Under each motor of a small quadcopter a foot takes the landing: 5 N when the craft comes down flat, 21 N when it comes down on one corner. The foot sits against the flat underside of a motor pad, which reaches at least 7.3 mm from the motor's axis at each screw. The motor's four M2 screws come up through foot and pad on a 9 mm circle, with heads 3.8 mm across and 2 mm high. On the axis a shaft clip, 3.5 mm across, may stand 1 mm below the pad. Elsewhere the frame has screw heads 2 mm deep on its underside, which must stay off the ground. With four to a craft, 2,000 are needed a year.

The foot should cushion the blow, keep every screw head off the ground and leave the motor's clip free to turn. TPU of 95 Shore A is tough enough and takes the sting out of a hard floor, though it cushions little by itself, and 2,000 a year come from one mould.

It is 6 mm high, which leaves 4 mm under the frame's screw heads. A 2.2 mm flange has a lobe for each screw but reaches only 6.9 mm, so it stays inside the pad's edge. The motor screws clamp this flange. TPU creeps under their heads and lets them slacken, so they need medium threadlocker in the motor's threads, or a motor can shake loose in flight. Their heads sit in 4.2 mm recesses beside a blunt cone and end 1.8 mm short of its tip, so the tip lands first.

A tapered hollow on the axis, 4.6 mm wide at the pad and 4.5 mm deep, clears the clip. It also thins the cone, which gives more easily. Even so the foot gives only about 0.1 mm under 21 N, as this TPU has a modulus near 45 MPa and the cone a section of some 30 mm². The arm above it has to bend to take up most of the blow.

The mould parts at the flange's flat face. The flange's edge and the recesses have 1 degree of draft, and the hollow tapers by itself, so no slides are needed.

The part in FreeCAD (millimetres):

```python
"""Foot. Lies on its flange, with the cone up."""

from math import radians, sin, tan
import FreeCAD as App
import Part
from FreeCAD import Vector

DRAFT = 1
SLOPE = tan(radians(DRAFT))
FOOT_H = 6
MOTOR_PCD = 9
LOBE_ANGLE = 30
LOBE_BLEND = 5
FLANGE_T, FLANGE_REACH, FLANGE_LOBE_R = 2.2, 6.9, 2.4
CONE_D, CONE_TIP_D, CONE_TIP_R = 9.6, 6.4, 1
FOOT_HOLE_D, HEAD_ROOM_D = 2.4, 4.2  # for an M2 screw and its head
CLIP_ROOM_D, CLIP_ROOM_END_D, CLIP_ROOM_H = 4.6, 2, 4.5  # clears the motor's clip, and hollows the cone so that it gives
QUARTERS = ((1, 0), (0, 1), (-1, 0), (0, -1))


def outline(corners):
    """A closed wire through corners (x, y, radius)."""
    points = [Vector(x, y, 0) for x, y, radius in corners]
    arcs = []
    for i, (x, y, radius) in enumerate(corners):
        corner = points[i]
        back = (points[i - 1] - corner).normalize()
        ahead = (points[(i + 1) % len(points)] - corner).normalize()
        half = back.getAngle(ahead) / 2
        setback = radius / tan(half)
        middle = corner + (back + ahead).normalize() * (radius / sin(half) - radius)
        arcs.append((corner + back * setback, middle, corner + ahead * setback))
    edges = []
    for i, (start, middle, end) in enumerate(arcs):
        edges.append(Part.Arc(start, middle, end).toShape())
        edges.append(Part.LineSegment(end, arcs[(i + 1) % len(arcs)][0]).toShape())
    return Part.Wire(edges)


def lobe_points(reach, tip_r):
    """How far from the motor axis a lobe's flanks meet, and the x and y at which two lobes meet."""
    apex = reach - tip_r + tip_r / sin(radians(LOBE_ANGLE))
    slope = tan(radians(LOBE_ANGLE))
    return apex, apex * slope / (1 + slope)


def flange_outline(inset):
    apex, valley = lobe_points(FLANGE_REACH - inset, FLANGE_LOBE_R - inset)
    lobes = []
    for c, s in QUARTERS:
        lobes += [(c * apex, s * apex, FLANGE_LOBE_R - inset), ((c - s) * valley, (c + s) * valley, LOBE_BLEND + inset)]
    return outline(lobes)


cone_h = FOOT_H - FLANGE_T
flange_top = flange_outline(FLANGE_T * SLOPE).translated(Vector(0, 0, FLANGE_T))
flange = Part.makeLoft([flange_outline(0), flange_top], True, True)

cone = Part.makeCone(CONE_D / 2, CONE_TIP_D / 2, cone_h, Vector(0, 0, FLANGE_T))
tip_edges = [e for e in cone.Edges if abs(e.CenterOfMass.z - FOOT_H) < 0.001]
cone = cone.makeFillet(CONE_TIP_R, tip_edges)

holes = []
head_rooms = []
for c, s in QUARTERS:
    x, y = c * MOTOR_PCD / 2, s * MOTOR_PCD / 2
    holes.append(Part.makeCylinder(FOOT_HOLE_D / 2, FOOT_H + 2, Vector(x, y, -1)))
    head_rooms.append(Part.makeCone(HEAD_ROOM_D / 2, HEAD_ROOM_D / 2 + cone_h * SLOPE, cone_h, Vector(x, y, FLANGE_T)))
clip_room = Part.makeCone(CLIP_ROOM_D / 2, CLIP_ROOM_END_D / 2, CLIP_ROOM_H)

foot = flange.fuse(cone.cut(head_rooms)).removeSplitter()
foot = foot.cut(holes + [clip_room]).removeSplitter()

result = foot
Part.show(result)
```
